- Roll control surface for a drone's outer wing, turning 20° up and down.
- Datum: hinge line at the control horn; x along it, y aft.
- The wing's closing spar has its flat rear face at y -0.6.
- The bay is open from x -22 to 602. The wing's trailing edge lies at y 38. Its surfaces are 5.83 each side of the middle at the hinge line and close by 0.1275 per mm aft.
- Four nylon hinge points, 3 across, reach 12 aft of the hinge line at x 25, 210, 395 and 575.
- A metal horn, 2.28 thick, is set in at x 0, between y 10 and 22, and pulls 15 below the hinge line.
- Air load at 90 km/h: 9 N, about 0.17 N m at the hinge.
- Sun and rain. 240 a year.

A long thin wedge under 9 N needs stiffness for little mass. Solid cedar gives that without a mould: a strip is sawn and bevelled, then slotted, drilled and painted against the weather.

It is 620 mm long, which leaves 2 mm at each end of the bay. The section is 10.9 mm thick near the front and tapers to 2 mm at the trailing edge, in line with the wing.

The front is bevelled from 10.9 mm thick at y 3 to 3.6 mm at y 0.9. At 20° the nose still clears the spar by 0.8 mm, where a square front of full thickness at y 0.9 would strike it.

The hinge shanks glue into 3.1 mm holes that run to y 13.5, a little deeper than the shanks. The horn sits in a 2.38 mm slot cut right through, 14 mm long, so the glue has both sides of the slot to carry the 11 N from the pushrod.

The model, in CadQuery:

```python
"""Aileron."""

import cadquery as cq

FLAP_CHORD = 38
FLAP_SECTION = [(0.9, 1.8), (3, 5.45), (FLAP_CHORD, 1), (FLAP_CHORD, -1), (3, -5.45), (0.9, -1.8)]
AILERON = (-20, 600)
AILERON_HINGES = (25, 210, 395, 575)
HINGE_D = 3
HINGE_L = 12
HORN_T = 2.28
HORN_SLOT = (9, 23)

span = AILERON
hinges = AILERON_HINGES

flap = (
    cq.Workplane("YZ")
    .workplane(offset=span[0])
    .polyline(FLAP_SECTION)
    .close()
    .extrude(span[1] - span[0])
)

hinge_bores = (
    cq.Workplane("XZ")
    .pushPoints([(x, 0) for x in hinges])
    .circle((HINGE_D + 0.1) / 2)
    .extrude(-(HINGE_L + 1.5))
)

horn_slot = (
    cq.Workplane("XY")
    .center(0, sum(HORN_SLOT) / 2)
    .slot2D(HORN_SLOT[1] - HORN_SLOT[0], HORN_T + 0.1, 90)
    .extrude(10, both=True)
)

result = flap.cut(hinge_bores).cut(horn_slot)
```
